A breaker's closing spring can be charged by pumping a handle. One pawl on the handle drives a ratchet wheel, and a second one on the frame stops it running back. Both are to be the same piece.

From the wheel's centre:

- Wheel: 24 teeth, 8 mm thick. Their radial faces are straight from 22 mm radius down to 19.25 mm.
- Stud: 9.96 mm thick, at 33 mm radius, with at least 8.4 mm of length for the pawl. With the pawl engaged, a tooth face lies 45 degrees round from the stud and pushes toward the stud's side.
- Return spring: 8 N, hooked to a 4 mm pin pressed into the pawl, at 46 mm radius in line with the stud.

A hand may pull 250 N at 130 mm, which is 33 N m, or 1.6 kN on a tooth. The pawl must not slip out under load. Some dust is likely. 2,000 a year.

The pawl must hold 1.6 kN with only an 8 N spring behind it, so the load itself has to keep it engaged. Its working face is radial to the wheel, like the tooth's. The push then passes 2.8 mm to one side of the stud's centre, and turns the nose further into the wheel.

The nose reaches in to 19.08 mm radius and so uses the whole straight face of the tooth. At the wheel's thickness of 8 mm, the contact is 2.75 x 8 = 22 mm², or 73 MPa. That thickness also leaves 0.4 mm of play on the shorter stud.

The nose strikes and slides on every tooth, so the pawl is cut from 16MnCr5 plate and case hardened: a hard skin over a tough core. The nose is then ground from the 10 mm bore, which fixes where it meets the tooth.

There are 3 mm of steel round the bore. A short tail carries the spring's pin 13 mm beyond the stud.

The model, in CadQuery:

```python
"""Pawl. Its origin is its stud; the wheel's centre lies along -x."""

import math
import cadquery as cq


def polar(radius, angle, x=0):
    return (x + radius * math.cos(math.radians(angle)), radius * math.sin(math.radians(angle)))


def acos(ratio):
    return math.degrees(math.acos(ratio))


RATCHET_R = 22
RATCHET_ROOT = 19
PAWL_T = 8
PAWL_R = 33
PAWL_REACH = 45
PAWL_TAIL = 13
PAWL_BORE = 10
POST_D = 4


def arm(ra, rb, length):
    """A lever through two round eyes, joined by their tangents."""
    spread = acos((ra - rb) / length)
    return (
        cq.Workplane("XY")
        .moveTo(*polar(ra, -spread))
        .lineTo(*polar(rb, -spread, length))
        .threePointArc((length + rb, 0), polar(rb, spread, length))
        .lineTo(*polar(ra, spread))
        .threePointArc((-ra, 0), polar(ra, -spread))
        .close()
        .extrude(PAWL_T)
    )


def on_wheel(r, angle):
    return polar(r, angle, -PAWL_R)


inside_corner = on_wheel(RATCHET_R + 0.8, 15 - PAWL_REACH)
beak = (
    cq.Workplane("XY")
    .polyline([
        on_wheel(RATCHET_ROOT + 0.08, 0.2 - PAWL_REACH),
        on_wheel(RATCHET_R + 2, 0.2 - PAWL_REACH),
        polar(8, -70),
        polar(8, 165),
        inside_corner,
    ])
    .close()
    .extrude(PAWL_T)
)

pawl = (
    arm(8, 4.5, PAWL_TAIL)
    .union(beak)
    .edges("|Z")
    .edges(cq.selectors.NearestToPointSelector((*inside_corner, PAWL_T / 2)))
    .fillet(2)
)
pawl = (
    pawl.faces(">Z")
    .workplane(origin=(0, 0, PAWL_T))
    .hole(PAWL_BORE)
    .pushPoints([(PAWL_TAIL, 0)])
    .hole(POST_D)
)

result = pawl
```
